An operator should see from a few steps away whether a robot's forearm stands at zero roll. On the forearm's underside an M8 screw head, 13 mm across, turns with it; a fixed sign on the elbow has to point at it. The elbow offers a flat pad 75 mm below the roll axis, facing down, with two M4 threads 16 mm apart in line with that axis.

From the midpoint between them, the screw's centre is 77 mm ahead and the pad ends 16 mm ahead. The screw's head reaches 60 mm below the roll axis. A turning collar of 63 mm radius lies between. People will knock the sign, so it should take 100 N at its tip without bending for good. It lives among weld spatter. One per robot makes 1,000 a year.

The sign is a flat finger screwed under the pad. There it passes 12 mm below the turning collar without a bend.

It reaches 70 mm ahead of the midpoint, so its tip ends just short of the screw head, and 15 mm below it. From 16 mm wide at the pad it tapers to 8 mm, which reads as an arrow.

The knock sets the thickness. At the front screw hole 11.5 mm of width is left, and 100 N acts 62 mm away. With 8 mm of 5052 that gives 6,200/(11.5 × 8²/6) = 51 MPa, well under the yield of about 190. A 3 mm sheet would see 360 MPa and stay bent.

Laser cutting gives the outline with 2 mm corners, the two 4.5 mm holes are drilled in a jig, and paint finishes it.

CAD program (OpenSCAD, mm):

```openscad
// J4 pointer, drawn upside down: the origin is midway between the screws on the face against the pad, z points down and -x ahead.

$fn = 96;

eps = 0.2;

thick = 8;
corner = 2;
points = [[-70, 4], [-16, 8], [16, 8], [16, -8], [-16, -8], [-70, -4]];

// screws
spots = [[-8, 0], [8, 0]];
d = 4.5;

// A flat face with its corners rounded.
module outline(points, radius) {
    offset(r = radius)
        offset(delta = -radius)
            polygon(points);
}

difference() {
    linear_extrude(height = thick)
        outline(points, corner);

    for (spot = spots)
        translate([spot[0], spot[1], -eps])
            cylinder(d = d, h = thick + 2 * eps);
}
```
